A push link in a manipulator's boom is a rectangular tube with a solid eye at each end. The eyes are narrower than the tube in one direction, so a piece is needed between tube and eye to pass the force on. The same piece serves both ends.

Requirements, measured from the link's axis:

- Tube end: 120 × 100 mm outside, wall 8 mm.
- Eye ends: 80 mm along the tube's 120 side; 90 mm along the 100 side at one end of the link, 104 mm at the other.
- Push along the axis: 290 kN.
- Both neighbours are joined to it permanently, all round.
- Air trapped in the tube must escape while the last joint is made.
- Hot, dusty foundry.
- 24 a year.

The eye does not stand on the tube's two far walls, so the cap must spread part of the 290 kN sideways. I use 12 mm S355. Round the smaller eye the shear is 290,000 / (2 × (80 + 90) × 12) = 71 MPa. Bending is harder on it. An even spread would put 290,000 × 800 / 3,264 = 71 kN on each far wall, 16 mm from the eye, and 71,000 × 16 / (120 × 12² / 6) = 394 MPa is over the yield of 355 MPa. So the far walls get less than their share. The link still holds, for the two near walls can take the whole push under the eye at 290,000 / (2 × 80 × 8) = 227 MPa.

The outline is 136 × 120 mm with 8 mm corners. It stands 10 mm proud of the tube's long walls and 8 mm proud of the short ones, and the wider eye has 8 mm beside it. The joints need that land for 8 mm fillets, which carry the push round the smaller eye at 290,000 / (340 × 5.6) = 152 MPa. An outline of 126 × 112 mm would leave only 3 mm outside the short walls and 4 mm beside the wider eye, and a 3 mm fillet has a throat of only 2.1 mm.

The cap has no vent. A 12 mm hole 50 mm from the centre, along the long side, would lie partly over the tube's wall, and only the part inside 52 mm would open into the bore. The eye ends at 40 mm and the hole would begin at 44 mm, so it would clear the eye but not its weld: an 8 mm fillet reaches 48 mm. I ask the tube's designer for a 6 mm hole through the tube's wall instead, halfway along. It lets the air out, and is plugged against dust once the link has cooled. The blank is laser-cut in one pass, and needs no machining before it is welded and painted.

The model, in FreeCAD:

```python
"""Front link cap."""

import FreeCAD as App
import Part
from FreeCAD import Vector

FRONT_TUBE = (100, 120, 8)
FRONT_CAP_T = 12


def oblong(centre, length, width, radius):
    """A rectangular face with rounded corners, centred on (x, y)."""
    x, y = centre
    i, j = length / 2, width / 2
    k = radius * (1 - 0.5 ** 0.5)  # from the sharp corner to the middle of its arc, along x and y
    x0, x1, y0, y1 = x - i, x + i, y - j, y + j
    edges = [
        Part.LineSegment(Vector(x0 + radius, y0, 0), Vector(x1 - radius, y0, 0)),
        Part.Arc(Vector(x1 - radius, y0, 0), Vector(x1 - k, y0 + k, 0), Vector(x1, y0 + radius, 0)),
        Part.LineSegment(Vector(x1, y0 + radius, 0), Vector(x1, y1 - radius, 0)),
        Part.Arc(Vector(x1, y1 - radius, 0), Vector(x1 - k, y1 - k, 0), Vector(x1 - radius, y1, 0)),
        Part.LineSegment(Vector(x1 - radius, y1, 0), Vector(x0 + radius, y1, 0)),
        Part.Arc(Vector(x0 + radius, y1, 0), Vector(x0 + k, y1 - k, 0), Vector(x0, y1 - radius, 0)),
        Part.LineSegment(Vector(x0, y1 - radius, 0), Vector(x0, y0 + radius, 0)),
        Part.Arc(Vector(x0, y0 + radius, 0), Vector(x0 + k, y0 + k, 0), Vector(x0 + radius, y0, 0)),
    ]
    return Part.Face(Part.Wire([e.toShape() for e in edges]))


cap = oblong((0, 0), FRONT_TUBE[1] + 16, FRONT_TUBE[0] + 20, 8).extrude(Vector(0, 0, FRONT_CAP_T))  # leaves land for 8 mm fillets round tube and eyes

result = cap
Part.show(result)
```
